- Holds down the front edge of a drone's sliding battery tray. Datum: an M3 thread in the plastic tank floor on which it sits; y forward, z up; sizes in mm.
- The tray is 3 thick. When latched, its straight front edge is at y = −7. It slides toward −y and must be free to lift after 7 of travel.
- The packs' front faces are at y = −18.
- Ahead, the tank's wall rises from y = 15, leaning 6° away, with a 6 radius at the floor.
- The tank is moulded, and its shrinkage scatters: by about 1 mm over the 283 from this thread back to the tray's latch, and in proportion over shorter lengths.
- That one thread is the only fixing point, and the part must not twist round it.
- Load: 52 N upward, from tray and packs in a 2 g jolt.
- 2,000 a year.

The shape is the same all along its width, so it is an extruded aluminium profile, sawn to 80 mm and given one 3.4 mm hole.

The lip reaches to y = −13 mm and covers 6 mm of the tray, which is therefore free after 6 mm of travel on a tank of nominal size. On a tank that is 1 mm shorter between thread and latch, where a lip to y = −13.6 mm would cover 7.6 mm and miss the need by 0.6 mm, it covers 7 mm and just meets it. It stays 5 mm clear of the packs. The slot is 3.5 mm high for a 3 mm tray, and its back stands 1.5 mm ahead of the tray's edge, which absorbs the tank's scatter. The lip's underside rises by 1 mm over its last 2 mm and guides the tray in.

The lip is 2.5 mm thick. With 52 N at 5.5 mm from its root it sees about 3.4 MPa.

One screw would let the part turn, so the top of its heel stands against the tank's wall along the full 80 mm. Below the heel the profile slopes away to clear the radius at the floor.

The wall and the thread's seat are moulded together, 15 mm apart, so the scatter between them is only 1 × 15 / 283 = 0.05 mm. The heel has 0.1 mm to the wall, or 0.15 mm with the scatter, and the screw has 0.2 mm of play in its hole, so the heel can be pushed against the wall before the screw is tightened.

The part in FreeCAD (millimetres):

```python
"""Tray keeper."""

import FreeCAD as App
import Part
from FreeCAD import Vector

M3 = 3
M4 = 4
M6 = 6
CLEAR = {M3: 3.4, M4: 4.2, M6: 6.6}
TANK_BLEND = 6
BAY_HALF = [(210, -230), (210, -106), (104, -106), (104, -34), (210, -34), (210, 34), (104, 34), (104, 124)]
TRAY_HALF = [(30, -194), (36, -152), (54, -134), (97, -134), (97, 92), (84, 102)]
TRAY_T = 3
CATCH_Y = 109
TRAY_SLOT, TRAY_END_PLAY = TRAY_T + 0.5, 1.5  # room for the scatter of the tank's shrinkage
CATCH = (80, 28.4, 6)  # the lip frees the tray after 7 of travel even on a tank that is 1 short


def tray_catch_section():
    """Its heel lies against the bay's front wall, which keeps it from turning on its one screw."""
    (_, width, height), step, heel = CATCH, TRAY_HALF[-1][1] + TRAY_END_PLAY - CATCH_Y, BAY_HALF[-1][1] + 0.4 - CATCH_Y
    nose = heel - width
    return [(step, 0), (heel - TANK_BLEND, 0), (heel, height - 1), (heel, height), (nose, height), (nose, TRAY_SLOT + 1), (nose + 2, TRAY_SLOT), (step, TRAY_SLOT)]


points = [Vector(-CATCH[0] / 2, y, z) for y, z in tray_catch_section()]
section = Part.Face(Part.makePolygon(points + points[:1]))
catch = section.extrude(Vector(CATCH[0], 0, 0))
catch = catch.cut(Part.makeCylinder(CLEAR[M3] / 2, CATCH[2] + 2, Vector(0, 0, -1)))

result = catch
Part.show(result)
```
